This toothed wheel sits on a servo motor's shaft and keeps a belt in line with a second, plain wheel. Distances are from the shaft's shoulder.
- Shaft: 14 mm, 26 long, with a 5 x 5 x 20 key from 3 to 23, standing 2 out of the shaft.
- Belt: HTD 5M, 15 wide, its middle at 22.25. The wheel needs 24 teeth.
- Two guide rings of 1 mm sheet, 31.1 bore and 43 outside, go one on each side of the belt and must stay on for life.
- Motor and wheel are fitted together through a 46 mm opening.
- Up to 3.82 N m, reversing, at 3,000 rpm; belt pull 220 N.
- 600 needed a year.

The belt runs far out on the shaft, so a 13 mm hub reaches from the shoulder to the first guide ring. The wheel is turned from toothed 6061-T6 bar, with 24 teeth and an outside diameter of 37.06.

The toothed face is 16.5 wide and leaves the belt 1.5 mm between the rings. Each ring slips onto a 31 mm seat. That is smaller than the tooth roots at 32.7, so the ring rests against the teeth's ends. A lip beside it is then swaged from 31 out to 32.4, which traps the ring with no loose fasteners. At 43 mm the rings still pass the opening.

At the key, 3.82 / 0.007 = 546 N on 2 x 15 mm gives 18 MPa. Two M4 set screws in the 28 mm hub, one on the key and one square to it, fix the wheel along the shaft. They are tightened before the motor goes in.

The model, in CadQuery:

```python
"""Motor pulley. Its two flanges guide the belt; a lip is swaged over each."""

import math
import cadquery as cq

LEAD_IN = 0.5
BELT_PITCH = 5
TEETH, CORD_OFFSET, GAP_DEPTH, GAP_R, GAP_FLARE = 24, 0.57, 2.2, 1.55, 10
PITCH_R = TEETH * BELT_PITCH / (2 * math.pi)
PULLEY_D = round(2 * (PITCH_R - CORD_OFFSET), 2)
FACE_W = 16.5
HUB_D = 28
NOSE_L = 1
FLANGE_T = 1
FLANGE_SEAT = 31
SWAGE_D = 32.4
SWAGE_T = 0.5
PULLEY_L = FACE_W + 2 * FLANGE_T + NOSE_L  # without the hub
MOTOR_HUB = 13
SET_SCREW_BACK = 4.5
MOTOR_KEY = (5, 3, 2.3)
MOTOR_SHAFT_D = 14


def cylinder(d, length, z=0):
    return cq.Workplane("XY", origin=(0, 0, z)).circle(d / 2).extrude(length)


def toothed_rim(z, outside_d=PULLEY_D):
    """HTD 5M: round gaps with flanks that open outward."""
    centre, flare = PULLEY_D / 2 - GAP_DEPTH + GAP_R, math.radians(GAP_FLARE)
    foot = (centre - GAP_R * math.sin(flare), GAP_R * math.cos(flare))
    mouth = (foot[0] + GAP_DEPTH, foot[1] + GAP_DEPTH * math.tan(flare))
    gap = (
        cq.Workplane("XY", origin=(0, 0, z))
        .moveTo(*foot)
        .threePointArc((centre - GAP_R, 0), (foot[0], -foot[1]))
        .lineTo(mouth[0], -mouth[1])
        .lineTo(*mouth)
        .close()
        .extrude(FACE_W)
        .val()
    )
    gaps = (
        cq.Workplane("XY")
        .polarArray(0, 0, 360, TEETH)
        .eachpoint(lambda loc: gap.moved(loc), useLocalCoordinates=True)
    )
    return cylinder(outside_d, FACE_W, z).cut(gaps)


def lip_length(d):
    """A lip keeps its volume as it is swaged from FLANGE_SEAT out to SWAGE_D."""
    return round(SWAGE_T * (SWAGE_D**2 - HUB_D**2) / (d**2 - HUB_D**2), 2)


def keyed_bore(body, hub, bore, key):
    """A pulley's bore, keyway and two set screw holes. The hub's end is at z = 0 and the keyway toward +x."""
    body = (
        body.faces(">Z").workplane(origin=(0, 0, 0)).hole(bore)
        .faces("<Z or >Z").edges(cq.selectors.RadiusNthSelector(0)).chamfer(LEAD_IN)
    )
    body = body.cut(
        cq.Workplane("XY").box(bore / 2 + key[2], key[0], hub + PULLEY_L, centered=(False, True, False))
    )
    for plane in ("ZX", "YZ"):
        body = body.cut(
            cq.Workplane(plane, origin=(0, 0, hub - SET_SCREW_BACK)).circle(4 / 2).extrude(HUB_D)
        )
    return body


swaged = True

seats = FACE_W + 2 * FLANGE_T
lip_d = SWAGE_D if swaged else FLANGE_SEAT
lip_t = lip_length(lip_d)
wheel = (
    cylinder(HUB_D, MOTOR_HUB + PULLEY_L)
    .faces("<Z").edges().chamfer(LEAD_IN)
    .union(cylinder(FLANGE_SEAT, seats, MOTOR_HUB))
    .union(cylinder(lip_d, lip_t, MOTOR_HUB - lip_t))
    .union(cylinder(lip_d, lip_t, MOTOR_HUB + seats))
    .union(toothed_rim(MOTOR_HUB + FLANGE_T))
)

result = keyed_bore(wheel, MOTOR_HUB, MOTOR_SHAFT_D, MOTOR_KEY)
```
